Design the link between the first two drives of a humanoid's left hip; turned round, it serves the right one too, so 120 a year. Datum: the point where the two axes cross. x forward, y outward, z up.

The pitch drive's axis is y. Its output flange faces outward at y = -69: 76 mm across, six M6 threads on a 60 mm circle, 13 mm cable hole. Its fixed housing ends at y = -71. The roll drive's axis is x. Its case is 116 mm across, with a mounting face at x = -37 looking back, a 100 mm spigot and eight M4 bolts on a 108 mm circle. Its output is at the front and must stay free. A cable runs from the pitch flange's centre to the back of the roll drive, and its plug needs a 13 mm gap.

Loads: 185 N m about y at peak, and 107 N m about x at every step, with the body's weight.

The two faces stand at right angles, so the part is an L: a plate on the pitch flange and a ring behind the roll drive. It is milled from one block of 7075-T6 and anodised, since a bolted corner would have to carry every step.

Between the roll drive's case at y = -58 and the pitch housing at y = -71 there are 13 mm. The plate takes 11 of them and leaves 1 mm each side. Its M6 heads are sunk, because the case passes right over them.

The ring is 8 mm thick, bored 100 mm to centre on the spigot, and runs into the corner 82 mm wide. Less the 13 mm slot for the plug, 69 mm remain. The peak torque twists that web, two strips about four times as wide as thick: 3.5 × 185 000 / (69 × 8²) = 147 MPa of shear, about two thirds of what the alloy yields at in a block 90 mm thick. A 10 mm slot in the plate takes the cable to the corner.

The part in CadQuery (millimetres):

```python
"""Hip yoke."""

import math
import cadquery as cq

HIP_Y = 160  # roll axis from the middle
CLEAR = {2: 2.2, 2.5: 2.7, 3: 3.4, 4: 4.5, 5: 5.5, 6: 6.6}  # ISO 273
COUNTERBORE = {2: 4.2, 2.5: 4.8, 3: 6.2, 4: 8, 5: 9.5, 6: 11}
SLIP = 0.04

# What units with the same motor shaft share
tube_bore = 13
brake_l = 9
plug_slot = 13  # width of the slot that takes the bus plug

PILOT = 1.5
OUT_PILOT = 1
ENCODER_ROOM = 4.5

# The rotary unit
od = 116
reducer_l = 32
out_d = 76
out_screw = 6
out_pcd = 60
out_count = 6
stator_d = 100
stack = 18
winding = 5
tie_screw = 4
tie_count = 8
ring = 8  # thickness of the frame that holds the case
disc = 10  # thickness of the frame on the output
wire_slot = 10

tie_pcd = (od + stator_d) / 2
stack_z = reducer_l + 2 + winding
stack_end = stack_z + stack
cap_z = stack_end + winding + 1 + PILOT
floor_z = cap_z + PILOT
board_z = floor_z + brake_l + ENCODER_ROOM
mount_z = board_z - PILOT
disc_r = out_d / 2 + 3

PELVIS_PLATE_T = 13
HIP_PITCH_GAP = HIP_Y - PELVIS_PLATE_T - mount_z
HIP_ROLL_X = 41

back_x = HIP_ROLL_X - mount_z - ring  # outer face of the ring leg
root_y = disc - HIP_PITCH_GAP  # inner face of the disc leg
disc_t = disc + OUT_PILOT

disc_plane = cq.Workplane("XZ", origin=(0, root_y, 0))
ring_plane = cq.Workplane("YZ", origin=(back_x, 0, 0))

# The plate on a unit's output
disc_leg = (
    disc_plane
    .moveTo(0, disc_r)
    .threePointArc((disc_r, 0), (0, -disc_r))
    .lineTo(back_x, -disc_r)
    .lineTo(back_x, disc_r)
    .close()
    .extrude(disc_t)
)

# The plate that holds a unit's case, its sides tangent to the rim
case_r = od / 2
normal = math.atan2(disc_r, -root_y) + math.acos(case_r / math.hypot(root_y, disc_r))
tangent_y, tangent_z = -case_r * math.cos(normal), case_r * math.sin(normal)
ring_leg = (
    ring_plane
    .moveTo(root_y, -disc_r)
    .lineTo(tangent_y, -tangent_z)
    .threePointArc((case_r, 0), (tangent_y, tangent_z))
    .lineTo(root_y, disc_r)
    .close()
    .extrude(ring)
)

yoke = disc_leg.union(ring_leg)

# Pilot recess, cable hole, cable slot and bolt circle for a unit's output
yoke = (
    yoke
    .cut(
        cq.Workplane("XZ", origin=(0, -HIP_PITCH_GAP, 0))
        .circle((out_d + SLIP) / 2)
        .extrude(OUT_PILOT)
    )
    .cut(disc_plane.circle((tube_bore + 1.5) / 2).extrude(disc_t))
    .cut(disc_plane.center(-30, 0).rect(60, wire_slot).extrude(disc_t))
    .copyWorkplane(cq.Workplane("ZX", origin=(0, root_y, 0)))
    .polarArray(out_pcd / 2, 0, 360, out_count)
    .cboreHole(CLEAR[out_screw], COUNTERBORE[out_screw], out_screw + 0.2, disc_t)
)

# Pilot bore, bolt circle and the slot for the bus plug of a unit's case
yoke = (
    yoke
    .cut(ring_plane.circle(stator_d / 2).extrude(ring))
    .cut(
        ring_plane
        .polarArray(tie_pcd / 2, 180 / tie_count, 360, tie_count)
        .circle(CLEAR[tie_screw] / 2)
        .extrude(ring)
    )
    .cut(ring_plane.center(-40, 0).rect(80, plug_slot).extrude(ring))
)

result = yoke
```
